The hand of a desktop robot arm needs a body that joins the roll servo's horn to two geared fingers and their servo. With x along the hand from the wrist and y across it, the roll horn's face is at x 64 on the axis: 22 mm across, four M2 threads on a 16 mm circle at 45°, and a central screw head 4.5 mm wide and 2.5 high. The finger servo's flange lies at z 6, its shaft at (86, 13.5) pointing down, with M2.5 threads at (71, 0.7), (101, 0.7), (77.5, −22.5) and (94.5, −22.5); its case spans x 68.2 to 103.8 and y −25.6 to 25, its cap reaches z 1.25 and its horn's face z −2. The second finger turns at (86, −13.5) on a sleeve 6 mm across and 8 long, threaded M3 for a countersunk screw from the servo's side. The gears are 30 mm across and 7.7 thick, without teeth on the side towards the wrist, where they reach only 11.6 mm from their pivots, and a cover closes them at z −10. Each tip grips with 2.5 N, 111 mm from its pivot. The finger servo's lead, four wires of 1.3 mm, runs along the +y side and is held there by a cable tie 2.5 mm wide and 1 thick. Twenty a year.

The servo lies on top, the gears run in a slot underneath, and a back wall carries both on the roll horn.

- The slot is 9 mm high, from z −10 to −1, and open to front and sides so that the fingers can swing. A 1 mm pad at the second pivot leaves 8 mm, the sleeve's length, and so 0.3 mm of play for the gear.
- Between slot and servo is a 7 mm floor, with a pocket for the servo's cap and a 23.2 mm bore for its horn.
- The back wall is 4.5 mm thick, with a shallow recess that centres it on the roll horn. The M2 screws go in from the front and grip 2 mm. The central head has a blind pocket, which leaves only 1 mm of wall to the slot.
- Two 8 mm posts in the slot hold M3 inserts for the cover.

It is a light PLA print, made on its back so that bed and slot stand upright.

The part in CadQuery (millimetres):

```python
"""Gripper housing."""

import cadquery as cq

SERVO_NOSE = 11.5
SERVO_TAIL = 39.1
SERVO_CORNER = 5
SERVO_FLANGE = 13
SERVO_FACE = 17.75
SERVO_CAP_W = 24
SERVO_CAP_END = 32.5
SERVO_ROWS, SERVO_ACROSS = (-4.2, 12.8, 29.8), 30
SERVO_END_ROW, SERVO_END_ACROSS = 36, 17
ROW_HOLES = [[(x, s * SERVO_ACROSS / 2) for s in (-1, 1)] for x in SERVO_ROWS]
END_HOLES = [(SERVO_END_ROW, s * SERVO_END_ACROSS / 2) for s in (-1, 1)]
TAIL_SCREWED = ROW_HOLES[1] + END_HOLES
SERVO_PLAY = 0.25
SERVO_POCKET = SERVO_FACE + SERVO_PLAY  # the floor of the caps' pockets, and the seat of the flange screws
HORN_D = 22
HORN_FACE = 21
HORN_CIRCLE = 16
WIRE_D = 1.3
TIE_W = 2.5
TIE_T = 1
TIE_BAR_T = 1.6
PLAY = 0.3
M2_HOLE = 2.3
M2_HEAD = 4.2
M25_HOLE = 2.8
M25_HEAD = 5.2
M3_HOLE = 3.4
INSERT_D = 4
INSERT_HOLE = 5.2
PALM_TIE, PALM_TIE_PAD = (76, 3), 1.5
ROLL_X = 43
PALM_BACK, PALM_WALL, PALM_FRONT, PALM_HALF = 63.5, 68, 105, 28.5
PALM_BACK_R = 8
PALM_FRONT_R = 12
GRIP_X, GRIP_SERVO_Z = 86, 19
SLOT_FLOOR = -1
SLOT_H = 9
PALM_SKIRT = 10
SLOT_ROOF = SLOT_FLOOR - SLOT_H
FLARE_TOP, FLARE_X, FLARE_R = 14, (66, 76), 15
COVER_SCREWS = [(69.5, s * 13.5) for s in (-1, 1)]
ROLL_SCREW_GRIP, CENTRE_POCKET = 2, 3  # the pocket for the head of the roll horn's centre screw is blind
MODULE = 1.5
TEETH = 18
GRIP_Y = MODULE * TEETH / 2
SLEEVE_L = 8
SLEEVE_PAD = 19
SLEEVE_SCREW_Z = 0.7


def turned(*outline):
    """A solid of revolution about z from (radius, z) corners."""
    return cq.Workplane("XZ").polyline(outline).close().revolve(360, (0, 0, 0), (0, 1, 0))


def insert_hole():
    """For a heat-set insert, from z = 0 downward."""
    return turned((0, 0), (INSERT_D / 2 + 0.3, 0), (INSERT_D / 2, -0.3), (INSERT_D / 2, -INSERT_HOLE), (0, -INSERT_HOLE))


def servo_seat(plane, bore, screwed, depth):
    """What a plate on a servo's flange loses: a pocket for the cap, a bore at the axis, and the screws' holes."""
    pocket = SERVO_POCKET - SERVO_FLANGE
    flange = cq.Workplane(plane)
    cap = (
        flange.center((SERVO_CAP_END - SERVO_NOSE) / 2, 0)
        .rect(SERVO_CAP_END + SERVO_NOSE + 2 * SERVO_PLAY, SERVO_CAP_W + 2 * SERVO_PLAY)
        .extrude(pocket)
        .edges("|Z")
        .fillet(3)
    )
    holes = cq.Workplane(plane).pushPoints(screwed).circle(M25_HOLE / 2).extrude(depth)
    heads = cq.Workplane(plane).workplane(offset=pocket).pushPoints(screwed).circle(M25_HEAD / 2).extrude(depth - pocket)
    return cap.union(cq.Workplane(plane).circle(bore / 2).extrude(depth)).union(holes).union(heads)


def tie_bar(leads):
    """The width of the bar under a tie: leads lie side by side, their wires two by two."""
    return 2 * WIRE_D * leads + 0.2


def tie_way(leads):
    """A U-shaped tunnel for a cable tie, under a face at y = 0."""
    gap = TIE_T + 2 * PLAY
    width = TIE_W + 2 * PLAY
    tunnel = (
        cq.Workplane("XY")
        .box(width, TIE_BAR_T + gap, tie_bar(leads) + 2 * gap)
        .translate((0, -(TIE_BAR_T + gap) / 2, 0))
        .edges("|X and <Y")
        .fillet(gap)
    )
    bar = cq.Workplane("XY").box(width, TIE_BAR_T, tie_bar(leads)).translate((0, -TIE_BAR_T / 2, 0))
    return tunnel.cut(bar)


seat, horn = GRIP_SERVO_Z - SERVO_FLANGE, ROLL_X + HORN_FACE
housing = (
    cq.Workplane("XY", origin=(PALM_BACK, 0, SLOT_ROOF))
    .box(PALM_FRONT - PALM_BACK, 2 * PALM_HALF, FLARE_TOP - SLOT_ROOF, centered=(False, True, False))
    .edges("|Z and <X")
    .fillet(PALM_BACK_R)
    .edges("|Z and >X")
    .fillet(PALM_FRONT_R)
)

# the skirt flares up to the back wall
flare = (
    cq.Workplane("XZ")
    .moveTo(FLARE_X[0], FLARE_TOP)
    .radiusArc((FLARE_X[1], PALM_SKIRT), -FLARE_R)
    .lineTo(PALM_FRONT, PALM_SKIRT)
    .lineTo(PALM_FRONT, FLARE_TOP)
    .close()
    .extrude(PALM_HALF, both=True)
)
housing = housing.cut(flare)

# the gears' slot, which leaves two posts for the cover's inserts
posts = cq.Workplane("XY", origin=(0, 0, SLOT_ROOF)).pushPoints(COVER_SCREWS).circle(INSERT_D).extrude(SLOT_H)
slot = (
    cq.Workplane("XY", origin=(PALM_WALL, 0, SLOT_ROOF))
    .box(PALM_FRONT, 2 * PALM_HALF, SLOT_H, centered=(False, True, False))
    .cut(posts)
)
housing = housing.cut(slot)

# a pad that guides the idle finger's face
housing = housing.union(
    cq.Workplane("XY", origin=(GRIP_X, -GRIP_Y, SLOT_FLOOR)).circle(SLEEVE_PAD / 2).extrude(-(SLOT_H - SLEEVE_L))
)

# the servo's bed, open to the front
bed = (
    cq.Workplane("XY", origin=(PALM_WALL, GRIP_Y - SERVO_TAIL - PLAY, seat))
    .box(PALM_FRONT, SERVO_TAIL + SERVO_NOSE + 2 * PLAY, FLARE_TOP - seat, centered=False)
    .edges("|Z and <X")
    .chamfer(SERVO_CORNER)
)
bed_front = cq.Workplane("XY", origin=(PALM_FRONT - PALM_FRONT_R + 3, 0, seat)).box(
    PALM_FRONT_R, 2 * PALM_HALF, FLARE_TOP - seat, centered=(False, True, False)
)
housing = housing.cut(bed).cut(bed_front)

# a recess that centres it on the roll horn
housing = housing.cut(
    cq.Workplane("YZ", origin=(PALM_BACK, 0, 0)).circle((HORN_D + PLAY) / 2).extrude(horn - PALM_BACK)
).cut(
    cq.Workplane("YZ", origin=(PALM_BACK, 0, SLOT_ROOF)).rect(18, 4).extrude(horn - PALM_BACK)
)

# the roll horn's screws
horn_holes = (
    cq.Workplane("YZ", origin=(horn, 0, 0))
    .polarArray(HORN_CIRCLE / 2, 45, 360, 4)
    .circle(M2_HOLE / 2)
    .extrude(ROLL_SCREW_GRIP)
)
horn_heads = (
    cq.Workplane("YZ", origin=(horn + ROLL_SCREW_GRIP, 0, 0))
    .polarArray(HORN_CIRCLE / 2, 45, 360, 4)
    .circle(M2_HEAD / 2)
    .extrude(PALM_FRONT - horn - ROLL_SCREW_GRIP)
)
centre_pocket = cq.Workplane("YZ", origin=(horn, 0, 0)).circle(M25_HEAD / 2).extrude(CENTRE_POCKET)
housing = housing.cut(horn_holes).cut(horn_heads).cut(centre_pocket)

# the grip servo's seat, with x toward the servo's tail and z into the palm
grip_seat = cq.Plane(origin=(GRIP_X, GRIP_Y, seat), xDir=(0, -1, 0), normal=(0, 0, -1))
housing = housing.cut(servo_seat(grip_seat, HORN_D + 1.2, TAIL_SCREWED, seat - SLOT_FLOOR))

# the sleeve's screw
sleeve_screw = turned((0, 1), (3.36, 1), (3.36, 0), (M3_HOLE / 2, -1.66), (M3_HOLE / 2, -3), (0, -3))
housing = housing.cut(sleeve_screw.translate((GRIP_X, -GRIP_Y, SLEEVE_SCREW_Z)))

for x, y in COVER_SCREWS:
    housing = housing.cut(insert_hole().rotate((0, 0, 0), (1, 0, 0), 180).translate((x, y, SLOT_ROOF)))

# a pad for the tie
housing = housing.union(
    cq.Workplane("XY", origin=(PALM_TIE[0], PALM_HALF, SLOT_FLOOR)).box(
        8, PALM_TIE_PAD, 2 * (PALM_TIE[1] - SLOT_FLOOR), centered=(True, False, False)
    )
)
housing = housing.cut(tie_way(1).translate((PALM_TIE[0], PALM_HALF + PALM_TIE_PAD, PALM_TIE[1])))

result = housing
```
